Needed: a 2-inch waffle pack, the small open tray from which a placement machine picks bare dies. It lies loose in a nest of a larger carrier tray.

Datum: the centre of the nest's floor.

- The nest is square, 51.1 mm wide at the floor and 51.45 at its mouth, 4.0 up. The pack drops in by its own weight and may shift 0.5 mm in all.
- Another tray's flat underside lies 4.0 above the floor and covers the middle 47.6 x 44.6. It must keep the dies in. If it touches, it presses with up to 2 N, spread out.
- Outline by trade custom: 50.8 square, one corner cut to show direction.
- At least 50 dies, 4.0 x 4.95 x 0.5 mm, lifted straight up by a vacuum nozzle.
- Packs also stack on each other with dies inside.
- Up to 60 C; surface resistance 1e3 to 1e5 ohms a square.
- Quantity: 5,000 a year.

Two lids decide the heights: the tray above and another pack. At 3.96 mm high, the pack leaves 0.04 mm under the tray. For stacking, a field 45.7 mm square rises 1.2 mm above the flange, and a recess underneath, 46.0 mm square and 1.24 deep, fits over it with the same 0.04 mm. A 0.5 mm die cannot leave through either gap.

The field holds 8 x 7 = 56 pockets, 0.7 mm deep. Walls at 15 degrees guide each die to a floor with 0.14 mm to spare all round.

It is injection moulded in carbon-filled polycarbonate, which conducts and stands 60 C. The recess also cores the piece to 2.0 mm under the pockets. Taken as 1.52 mm thick throughout, its neck, 2 N spread over the field gives 0.29 x 2 / 1.52² = 0.25 MPa.

A 30 degree bevel, 0.6 mm high, narrows the foot to 50.1 mm and leads it into the nest. The gate is underneath in the middle, trimmed below the surface. Ejector marks are sunk 0.1 mm.

The part in CadQuery (millimetres):

```python
"""Waffle pack."""

from math import radians, tan
import cadquery as cq

STACK_SLOPE, DRAFT = 7, 1
MARK_DEPTH = 0.1  # ejector marks are sunk below the seating and stacking faces, depth
GATE_SPOT_D, GATE_SPOT_ANGLE = 2.5, 118  # a drill's point trims each gate to below the surface
PACK, PACK_R, PACK_CHAMFER = 50.8, 1.3, 2.5
PACK_H, FLANGE_H = 3.96, 2.76  # heights within the nest
FOOT_H, FOOT_SLOPE = 0.6, 30  # bevel that leads the pack into the nest
FIELD, FIELD_R = 45.7, 0.6
PACK_RECESS, PACK_RECESS_H = 46.0, 1.24  # takes the field of the pack below; its roof closes those pockets
POCKET_W, POCKET_L = 4.65, 5.6
POCKET_DEPTH, POCKET_SLOPE = 0.7, 15  # the floor leaves 0.14 round a die of 4.0 x 4.95 x 0.5
POCKET_PITCH_X, POCKET_PITCH_Y, POCKET_COLUMNS, POCKET_ROWS = 5.55, 6.4, 8, 7
MARK_LINE, BIG_MARK_AT = 24.1, 21.2  # ejector marks along the flange
BIG_MARK_D, MARK_D, SMALL_MARK_D, RING_CORE_D = 2.2, 1.5, 1.1, 0.7
DIMPLE_D, DIMPLE_DEPTH = 1.3, 0.3  # over the centre gate
PACK_GATE = cq.Vector(0, 0, PACK_RECESS_H)  # in the middle of the die field, underneath


def keyed_outline(width, length, cut, radius):
    """A rectangle with the pin 1 corner cut off and the other three rounded."""
    x, y = width / 2, length / 2
    corners = [(-x, -y), (x - cut, -y), (x, cut - y), (x, y), (-x, y), (-x, -y)]
    return cq.Sketch().polygon(corners).vertices("<X or >Y").fillet(radius).reset()


def rounded_square(size, radius):
    """A square with rounded corners."""
    return cq.Sketch().rect(size, size).vertices().fillet(radius).reset()


def gate_spot(gate):
    """The shallow cone that is left where a gate is trimmed."""
    depth = GATE_SPOT_D / 2 / tan(radians(GATE_SPOT_ANGLE / 2))
    return cq.Solid.makeCone(GATE_SPOT_D / 2, 0, depth, gate, cq.Vector(0, 0, 1))


def moulded_pack():
    """The waffle pack before its gate is trimmed."""
    outline = keyed_outline(PACK, PACK, PACK_CHAMFER, PACK_R)
    flange = cq.Workplane(origin=(0, 0, FOOT_H)).placeSketch(outline).extrude(FLANGE_H - FOOT_H, taper=DRAFT)
    foot = cq.Workplane(origin=(0, 0, FOOT_H)).placeSketch(outline).extrude(-FOOT_H, taper=FOOT_SLOPE)
    field = (
        cq.Workplane(origin=(0, 0, FLANGE_H))
        .placeSketch(rounded_square(FIELD, FIELD_R))
        .extrude(PACK_H - FLANGE_H, taper=STACK_SLOPE)
    )
    recess = (
        cq.Workplane()
        .placeSketch(rounded_square(PACK_RECESS, FIELD_R))
        .extrude(PACK_RECESS_H, taper=STACK_SLOPE)
    )
    # die pockets
    pockets = (
        cq.Workplane(origin=(0, 0, PACK_H))
        .rarray(POCKET_PITCH_X, POCKET_PITCH_Y, POCKET_COLUMNS, POCKET_ROWS)
        .rect(POCKET_W, POCKET_L)
        .extrude(-POCKET_DEPTH, taper=POCKET_SLOPE)
    )
    # ejector marks round the flange, a ring in each far corner
    flange_marks = (
        cq.Workplane(origin=(0, 0, FLANGE_H))
        .rarray(2 * BIG_MARK_AT, 2 * MARK_LINE, 2, 2)
        .circle(BIG_MARK_D / 2)
        .rarray(2 * MARK_LINE, 2 * BIG_MARK_AT, 2, 2)
        .circle(BIG_MARK_D / 2)
        .rarray(2 * POCKET_PITCH_X, 2 * MARK_LINE, 3, 2)
        .circle(MARK_D / 2)
        .rarray(2 * MARK_LINE, 2 * POCKET_PITCH_Y, 2, 3)
        .circle(MARK_D / 2)
        .pushPoints([(-MARK_LINE, MARK_LINE), (MARK_LINE, MARK_LINE)])
        .circle(MARK_D / 2)
        .pushPoints([(-MARK_LINE, MARK_LINE), (MARK_LINE, MARK_LINE)])
        .circle(RING_CORE_D / 2)
        .extrude(-MARK_DEPTH)
    )
    # ejector marks on every other crossing of the pocket walls, and a dimple in the middle
    crossings = [
        ((i - (POCKET_COLUMNS - 2) / 2) * POCKET_PITCH_X, (j - (POCKET_ROWS - 2) / 2) * POCKET_PITCH_Y)
        for i in range(POCKET_COLUMNS - 1)
        for j in range(POCKET_ROWS - 1)
        if (i + j) % 2 == 0
    ]
    field_marks = (
        cq.Workplane(origin=(0, 0, PACK_H)).pushPoints(crossings).circle(SMALL_MARK_D / 2).extrude(-MARK_DEPTH)
    )
    dimple = cq.Workplane(origin=(0, 0, PACK_H)).circle(DIMPLE_D / 2).extrude(-DIMPLE_DEPTH)
    return (
        flange.union(foot)
        .union(field)
        .cut(recess)
        .cut(pockets)
        .cut(flange_marks)
        .cut(field_marks)
        .cut(dimple)
    )


result = moulded_pack().cut(cq.Workplane(obj=gate_spot(PACK_GATE)))
```
